Inside the crocodile's trunk, each breathing flank swings on two hinge lugs. I need the crosspiece that carries one left and one right lug from the spine.

Take the middle of the spine's underside as datum. The spine is a 40 mm square steel tube running lengthwise, and your part crosses under it at right angles. The lugs are steel, 12 mm thick and 24 mm high. They lie flat against one upright side of your part, with their mid-height 15 mm below the datum. Each runs inward from its hinge axis, 254 mm from the centre, to 189 mm.

If a flank jams, the drive pulls with up to 1.8 kN at each end, along your part and 18 mm outside the face that the lugs sit on. It is sheltered from rain in there but may be damp. We need 40 a year.

The pull runs mostly along the part, so a plain straight tube does the job. I use 30 × 2 square tube in S355, sawn square to 430 mm and welded.

With the lugs centred 15 mm below the spine, a 30 mm tube touches the spine's underside directly and needs no packing. Its side leaves 3 mm above and below each 24 mm lug for the weld, but this is the tube's rounded corner, not flat face. With corners of 4 mm radius the flat is 22 mm high, so the lug's long edges stand 1 mm past it, over a gap of about 0.1 mm that the weld fills.

The ends stop at 215 mm from the centre. That gives each lug a 26 mm lap and keeps the tube 39 mm short of the hinge axis.

The pull acts 18 + 15 = 33 mm from the tube's centre line. So 1.8 kN bends it with 59 N m, about 33 MPa. The section is set by the joints rather than by strength. Paint after welding deals with the damp.

The part in build123d (millimetres):

```python
"""Outrigger, drawn on end: z runs along the tube from one end, and y is up.

The middle of the spine's underside is at (0, 15, 215).
"""

import math
from collections import namedtuple
from build123d import *

Y = Vector(0, 1, 0)
Z = Vector(0, 0, 1)
SIDES = (1, -1)


def sin(degrees):
    return math.sin(math.radians(degrees))


def cos(degrees):
    return math.cos(math.radians(degrees))


NECK_Z, TAIL_Z = 690, 735  # heights of the body's middle line
YAW_AT = Vector(0, 1200, NECK_Z)
PITCH_AT = Vector(0, 1500, NECK_Z)
TAIL_AT = Vector(0, 3230, TAIL_Z)
TIP_AT = Vector(0, 4050, TAIL_Z)
TUBE_50, TUBE_40, HEAVY_40, TUBE_30, HEAVY_30, TUBE_25, HEAVY_20, TUBE_20 = (50, 2), (40, 2), (40, 3), (30, 2), (30, 3), (25, 2), (20, 2), (20, 1.5)
BASE, BEAM, SPAR, BAR = TUBE_50[0], TUBE_40[0], TUBE_30[0], TUBE_20[0]
CLEARANCE = {3: 3.2, 4: 4.5, 6: 6.6, 8: 9, 10: 11, 12: 13.5}
EYE_BOLT = 12
Insert = namedtuple("Insert", "bore seat width long short rim grub")
UC205, UC203 = Insert(25, 52, 17, 34.1, 14.3, 33.7, 5), Insert(17, 47, 17, 31, 12.7, 28.2, 4.8)
Housing = namedtuple("Housing", "insert length width bolts hole foot height middle bolt")
UCFL205, UCFL203 = Housing(UC205, 130, 68, 99, 16, 14, 27, 16, 12), Housing(UC203, 113, 60, 90, 12, 12, 25.5, 15, 10)
UCP205 = Housing(UC205, 140, 38, 105, 13, 15, 71, 36.5, 10)
CASTOR_H = 70
BUSH_FLANGE = 3
DOLLY_X = 720
DOLLY_YS = (1930, 2400)
CASTOR_PLATE_T = 8
DOLLY_Z = CASTOR_H + CASTOR_PLATE_T + SPAR / 2
RAIL_X, BASE_YS = 440, (1690, 3225)
GRIP_PAD_T = 2
RAIL_Z = DOLLY_Z + SPAR / 2 + GRIP_PAD_T + BASE / 2
RAIL_TOP = RAIL_Z + BASE / 2
FORE_Y, HIND_Y, STRIDE = 1820, 2935, 215  # the right hind foot stands so much further back
HIP_STUB, KNEE_Z = 50, 480  # the bends in that leg's tube
SLEEVE_D = 25
Pivot = namedtuple("Pivot", "name unit tube hub collar plate reach head thread")
BIG, SMALL = Pivot("Big", UCFL205, HEAVY_40, 140, 10, 8, 90, 32, 10), Pivot("Small", UCFL203, TUBE_30, 70, 8, 6, 70, 26, 8)


def plate_face(pivot):
    """From the middle of a hub to the plates that carry its flange bearings."""
    return pivot.hub / 2 + pivot.unit.insert.long - pivot.unit.insert.short + pivot.unit.middle


PAD_T = 10
PAD_LONG = 150
LONGERON_X, LONGERON_TOP = 90, NECK_Z - UCP205.middle - PAD_T
LONGERON_Z = LONGERON_TOP - BEAM / 2
FORE_BEAM_Z, HIND_BEAM_Z, SPINE_Z = LONGERON_TOP + BEAM / 2, 770, 880
REAR_POST_Y = TAIL_AT.Y - BIG.reach - BEAM / 2
TRUSS_FROM, TRUSS_TO, SPINE_FROM = PITCH_AT.Y - PAD_LONG / 2, REAR_POST_Y + BEAM / 2, FORE_Y - BEAM / 2
BRACE_LEAN = 35
OUTRIGGER_X, OUTRIGGER_Y, LUG_T = 215, 262, 12
V_ROOT, V_NOSE, V_LONG, V_BRACES = 122, 28, 930, (320, 620)
V_TAPER = math.degrees(math.atan((V_ROOT - V_NOSE) / V_LONG))
CHEEK_X = plate_face(SMALL)
NECK_POST_Y, NECK_POST, TAIL_POST_Y, TAIL_POST = YAW_AT.Y + BIG.reach + BEAM / 2, 240, TIP_AT.Y - SMALL.reach - BEAM / 2, 165
TIP_RISE, TIP_SPINE = 2.4, 640
OVERHANG = 6
RIB_T = 5
END_FLOAT = 0.6
RIB_Y = OUTRIGGER_Y + SPAR / 2 + LUG_T + END_FLOAT + BUSH_FLANGE
FLANK_LONG = 2 * RIB_Y + 2 * RIB_T + 2 * OVERHANG
CHEST_PIN = Vector(0, SPINE_FROM - 22, 835)
V_SIDE = (V_LONG - SPAR / 2 - BAR / 2) / cos(V_TAPER)
KNEE, HIP = Vector(-RAIL_X, HIND_Y + STRIDE, KNEE_Z), Vector(-RAIL_X, HIND_Y, HIND_BEAM_Z - HIP_STUB)
KNEE_MITRE = (HIP - KNEE).get_angle(Z) / 2


def v_half(y):
    """From the middle of a V frame to the middle of its side tube."""
    return V_ROOT - (V_ROOT - V_NOSE) * y / V_LONG


def v_brace(y):
    return TUBE_20, 2 * v_half(y) - BAR / cos(V_TAPER), -V_TAPER, V_TAPER


TUBES = {"Trolley beam": (TUBE_30, 2 * DOLLY_X, -45, 45), "Trolley end": (TUBE_30, DOLLY_YS[1] - DOLLY_YS[0], -45, 45),
         "Left rail": (TUBE_50, BASE_YS[1] - BASE_YS[0], -45, 45), "Base end": (TUBE_50, 2 * RAIL_X, -45, 45),
         "Foreleg post": (TUBE_40, FORE_BEAM_Z - RAIL_TOP, 0, 45), "Hindleg post": (TUBE_40, HIND_BEAM_Z - RAIL_TOP, 0, 45), "Fore beam": (TUBE_40, 2 * RAIL_X, -45, 45),
         "Longeron": (TUBE_40, TRUSS_TO - TRUSS_FROM, 0, 0), "Cross tube": (TUBE_40, 2 * LONGERON_X - BEAM, 0, 0), "Spine": (TUBE_40, TRUSS_TO - SPINE_FROM, 0, 0),
         "Chest post": (TUBE_40, SPINE_Z - FORE_BEAM_Z - BEAM, 0, 0), "Hip post": (TUBE_30, HIND_BEAM_Z - LONGERON_Z - BEAM, 0, 0),
         "Spine post": (TUBE_30, SPINE_Z - HIND_BEAM_Z - BEAM, 0, 0), "Rear post": (HEAVY_40, SPINE_Z - LONGERON_Z, 0, 0),
         "Truss brace": (TUBE_20, (SPINE_Z - LONGERON_Z - BEAM) / cos(BRACE_LEAN), BRACE_LEAN, BRACE_LEAN), "Outrigger": (TUBE_30, 2 * OUTRIGGER_X, 0, 0),
         "Flank bar": (TUBE_20, FLANK_LONG, 0, 0), "Big hub": (BIG.tube, BIG.hub - 2 * BIG.collar, 0, 0), "Small hub": (SMALL.tube, SMALL.hub - 2 * SMALL.collar, 0, 0),
         "Neck post": (HEAVY_40, NECK_POST, 0, 0), "Neck tube": (HEAVY_40, PITCH_AT.Y - NECK_POST_Y - BEAM, 0, 0), "Head bar": (TUBE_30, 2 * CHEEK_X, 0, 0),
         "V root": (HEAVY_30, 2 * V_ROOT + 1.4 * BAR, 0, 0), "V side": (HEAVY_20, V_SIDE, V_TAPER, V_TAPER),
         "V nose": (TUBE_20, 2 * V_NOSE + 1.4 * BAR, 0, 0), "V rear brace": v_brace(V_BRACES[0]), "V front brace": v_brace(V_BRACES[1]),
         "Tail spine": (TUBE_40, TAIL_POST_Y - TAIL_AT.Y - BEAM, 0, 0), "Tail post": (TUBE_40, TAIL_POST, 0, 0), "Tip spine": (TUBE_25, TIP_SPINE, TIP_RISE, 0),
         "Shank post": (TUBE_40, KNEE_Z - RAIL_TOP, 0, KNEE_MITRE), "Thigh tube": (TUBE_40, (HIP - KNEE).length, -KNEE_MITRE, -KNEE_MITRE), "Hip stub": (TUBE_40, HIP_STUB, 0, 45)}
BEVELS = {"Hip stub": -KNEE_MITRE}  # its start is cut across the plane of its mitre
TUBES["Right rail"], TUBES["Hind beam"] = TUBES["Left rail"], TUBES["Fore beam"]
TUBE_HOLES = {**{name: [(way, y - BASE_YS[0], SLEEVE_D) for way in (Y, -Y) for y in (FORE_Y, hind)] for name, hind in (("Left rail", HIND_Y), ("Right rail", KNEE.Y))},
              "Chest post": [(way, CHEST_PIN.Z - FORE_BEAM_Z - BEAM / 2, CLEARANCE[EYE_BOLT]) for way in (Y, -Y)],
              "Longeron": [(Y, (PAD_LONG + side * UCP205.bolts) / 2, CLEARANCE[12]) for side in SIDES]}
name = "Outrigger"

(size, wall), long, start, end = TUBES[name]
with BuildPart() as tube:
    with BuildSketch(Plane.XY.offset(-size)):
        RectangleRounded(size, size, 2 * wall)
        RectangleRounded(size - 2 * wall, size - 2 * wall, wall, mode=Mode.SUBTRACT)
    extrude(amount=long + 2 * size)
    split(bisect_by=Plane((0, 0, 0), z_dir=(-math.tan(math.radians(start)), -math.tan(math.radians(BEVELS.get(name, 0))), 1)))
    split(bisect_by=Plane((0, 0, long), z_dir=(sin(end), 0, -cos(end))))
    for way, z, d in TUBE_HOLES.get(name, []):
        with Locations(Plane(Z * z - way * (size / 2), z_dir=way)):
            Cylinder(d / 2, 3 * wall, mode=Mode.SUBTRACT)

result = tube.part
```
